The vertical slide of a dispensing head needs a backbone, hung from a cross carriage. 60 a year.

Datum: lower face of the upper bearing block, at the backbone's back; x up, z forward.
- Cross carriage behind: M5 threads at x 116.2 and 176.2, y ±21.5; 4 mm dowels at the same heights, y 0. Cabinet roof at x 194.
- Rail 15 mm wide, 290 mm long, centred at x -176, seven M3 screws at 40 mm pitch, foot at z 6.
- Bearing blocks and motor mount, 54.94 mm wide, M4 screws at x -329, 7 and 57, y ±21.5. They must line up with the rail.
- Motor, 40 mm square, axis z 36, from x 78 to 188.
- A carriage 52 mm wide passes below z 36 and 72 mm wide above it.
- Three sensors, 8 mm square, centred at x -65, -103.5 and -222, y 21.5, each on an M3 screw 7 mm below its centre, with leads to the +y side.
- Their junction box, outside on that side: M3 screws at x 76 and 124, z 19.
- Worst load: 360 N forward or back at x -370.

The backbone is a long part of constant section that must resist bending, so it is a channel: 64 mm wide, 34 mm high, floor 8 mm, walls 4.5 mm. It is extruded in 6063-T6, because cutting this shape from solid would waste most of the bar.

An extrusion is not straight enough to align bearings. Floor, walls and the 15.1 mm rail seat are therefore milled in one set-up, and the blocks find their place between walls 55 mm apart.

The channel is 521 mm long, from x -336 to 185. Its upper part runs behind the motor to reach the cross carriage. The M5 heads end at z 13 and the motor begins at z 16, so the base is bolted on before the motor.

The worst section is at the lower M5 holes: 360 N x 486 mm = 175 N m over about 2,440 mm³ is 72 MPa, well under the alloy's yield. Three 5 mm holes in one wall let the sensor leads out.

The model, in CadQuery:

```python
"""Z base: the vertical slide's backbone. X and Y are the machine's two other slides, whose bases share this code."""

import cadquery as cq

SIDES = (-1, 1)
CLEAR = {3: 3.4, 4: 4.5, 5: 5.5}
GUIDE_SHIM = 1
DOWEL_D = 4
DOWEL_SLIP = DOWEL_D + 0.02
SKIN = 1.2
TUBE = 30
FASCIA_Z = 632
HEADER_Z = FASCIA_Z + SKIN
PAD_T = 4
SUPPORT_Z = HEADER_Z + GUIDE_SHIM + TUBE / 2
GUIDE_Z = SUPPORT_Z + TUBE / 2 + PAD_T
STROKE = 140
BASE_W, BASE_FLOOR, BASE_WALL, BASE_H, SEAT_Z, ROW = 64, 8, 4.5, 34, 6, 21.5
FLOOR_W = BASE_W - 2 * BASE_WALL
BASE_END = 185
RAIL_WIDE, RAIL_PITCH, RAIL_SCREW = 15, 40, 3
RAIL_SEAT = RAIL_WIDE + 0.1
RAIL_L = 290
RUNNER_SPAN = 60
RUNNER_OFF = -10
RUNNERS_AT = (RUNNER_OFF, RUNNER_OFF - RUNNER_SPAN)  # from the middle of the carriage's screws
TAIL = RUNNER_SPAN  # what a carriage has beyond its length, away from the motor
NUT_FLANGE_T = 10
CARRIAGE_L = 80
CARRIAGE_W = 72
LAND_Z = 58
LAND_W = 12
LAND_Y = (CARRIAGE_W - LAND_W) / 2
LAND_HOLES = [(s * ROW, k * LAND_Y) for s in SIDES for k in SIDES]
LAND_DOWELS = [(0, k * LAND_Y) for k in SIDES]
IDLE_L = 14
MOTOR_BLOCK_X = 50
BLOCK_SCREW_IN = 7
BUMPER_H = 6
OVERTRAVEL = 10
END_GAP = BUMPER_H + OVERTRAVEL
SENSOR_W = 8
SENSOR_SCREW = -7
SENSOR_EYE = 7.5
LEAD_HOLE = 5
HOME_OFF = 30  # the home sensor's distance from the motor end of the stroke
TRIP = 8.5  # a limit sensor's eye lies so far past the stroke's end: the dog's edge trips it 4 out, and the drive stops in the 6 that are left
BOX_AT = 100
BOX_Z = 19
BOX_SCREW = 24
STROKE_END = -END_GAP - NUT_FLANGE_T - CARRIAGE_L / 2
IDLE_FACE = STROKE_END - STROKE - CARRIAGE_L / 2 - TAIL - END_GAP
RAIL_AT = STROKE_END + sum(RUNNERS_AT) / len(RUNNERS_AT) - STROKE / 2
SENSORS_AT = [STROKE_END + eye - SENSOR_EYE for eye in (TRIP, -HOME_OFF, -STROKE - TRIP)]
SADDLE_T = 8
BEAM_BOTTOM = GUIDE_Z + LAND_Z + SADDLE_T
X_AXIS_Z, Z_BLOCK_Z = BEAM_BOTTOM + BASE_W / 2, 620


def rail_holes():
    count = int((RAIL_L - 12) // RAIL_PITCH) + 1
    return [(k - (count - 1) / 2) * RAIL_PITCH for k in range(count)]


def block_screws():
    """Where the end blocks and the motor block are screwed along a base."""
    return [IDLE_FACE - BLOCK_SCREW_IN, BLOCK_SCREW_IN, MOTOR_BLOCK_X + BLOCK_SCREW_IN]


Z_MOUNT = X_AXIS_Z - Z_BLOCK_Z


def base_section():
    w, inner, seat = BASE_W / 2, FLOOR_W / 2, RAIL_SEAT / 2
    side = [(w, 0), (w, BASE_H), (inner, BASE_H), (inner, BASE_FLOOR), (seat, BASE_FLOOR), (seat, SEAT_Z)]
    return side + [(-y, z) for y, z in side[::-1]]


w, ends = BASE_W / 2, (IDLE_FACE - IDLE_L, BASE_END)

base = (
    cq.Workplane("YZ", origin=(ends[0], 0, 0))
    .polyline(base_section())
    .close()
    .extrude(ends[1] - ends[0])
)

# floor
base = (
    base.copyWorkplane(cq.Workplane("XY"))
    .pushPoints([(RAIL_AT + x, 0) for x in rail_holes()])
    .circle(RAIL_SCREW / 2)
    .cutBlind(SEAT_Z)
    .pushPoints([(x, s * ROW) for x in block_screws() for s in SIDES])
    .circle(4 / 2)
    .cutBlind(BASE_FLOOR)
    .pushPoints([(x + SENSOR_SCREW, ROW) for x in SENSORS_AT])
    .circle(3 / 2)
    .cutBlind(BASE_FLOOR)
    .pushPoints([(Z_MOUNT + y, x) for x, y in LAND_HOLES])
    .circle(CLEAR[5] / 2)
    .cutBlind(BASE_FLOOR)
    .pushPoints([(Z_MOUNT + y, x) for x, y in LAND_DOWELS])
    .circle(DOWEL_SLIP / 2)
    .cutBlind(SEAT_Z)
)

# back wall
base = (
    base.copyWorkplane(cq.Workplane("XZ", origin=(0, w, 0)))
    .pushPoints([(x, BASE_FLOOR + SENSOR_W / 2) for x in SENSORS_AT])  # sensor leads
    .circle(LEAD_HOLE / 2)
    .cutBlind(BASE_WALL)
    .pushPoints([(BOX_AT + s * BOX_SCREW, BOX_Z) for s in SIDES])
    .circle(3 / 2)
    .cutBlind(BASE_WALL)
)

result = base
```
